- Feeds a small cooling-spray valve from a fire-water main, and is the valve's only support.
- Datum: the main's axis directly below the valve. The main is 76.1 × 3 mm stainless tube, inclined 4 degrees, with a vertical 21.5 mm hole in its top.
- The valve's lower face is 97.6 mm up, with a G1/2 internal thread 16 mm deep.
- Cover plates lie between 75 and 80 mm up. They have a 28 mm hole and must lift off past this piece when the valve is removed.
- About 0.5 L/s, at up to 12 bar.
- Valve and spray head weigh 1.6 kg, centred 75 mm above the valve's face. Allow shocks of 5 g.
- 120 a year.

Shock gives 1.6 × 49 × 0.075 = 5.9 N m at the valve's face, so this is a post as much as a pipe. I turn it from 304 bar, which welds to the main and doesn't rust.

The body is 21.3 mm in diameter. It slides into the hole in the main and leaves more than 3 mm all round in the cover plates. The piece is 78.6 mm long. Its foot reaches just inside the main's bore all the way round, so the weld closes the whole hole.

At the top, 13 mm of G1/2 thread fits the valve's 16 mm without bottoming. Below it, a 4 mm relief of 18.5 mm diameter lets the thread run out. That is the thinnest section, and with the 10 mm bore it sees about 11 MPa. At the main, where the lever is longer, it is 12. The bore passes 0.5 L/s at 6.4 m/s.

The part in CadQuery (millimetres):

```python
"""Spray riser. It stands along z with its foot at z = 0, which is 32.05 above the main's axis."""

from math import radians, tan
import cadquery as cq

PIPE_D = 76.1
RISER_Y = -253
PEDESTAL = (146, 120, 100)
PORT_Z = 484
FLANGE_T = 12
PIPE_Y = RISER_Y + PEDESTAL[1] / 2 + FLANGE_T
PIPE_SLOPE = 4
SPRAY_Y = 53
VALVE_Z = 598
G_HALF = (20.96, 1.814)

SPRAY_FOOT = PORT_Z + (SPRAY_Y - PIPE_Y) * tan(radians(PIPE_SLOPE)) + PIPE_D / 2 - 6

end = VALVE_Z - SPRAY_FOOT + 13
neck_d = 18.5

result = (
    cq.Workplane("XY")
    .circle(21.3 / 2).extrude(end - 17)
    .faces(">Z").workplane().circle(neck_d / 2).extrude(4)
    .faces(">Z").workplane().circle(G_HALF[0] / 2).extrude(13)
    .faces(">Z").workplane().hole(10)
    # every edge but the two at the bottom of the neck
    .edges("%CIRCLE").filter(lambda e: abs(e.radius() - neck_d / 2) > 0.01)
    .chamfer(0.5)
)
```
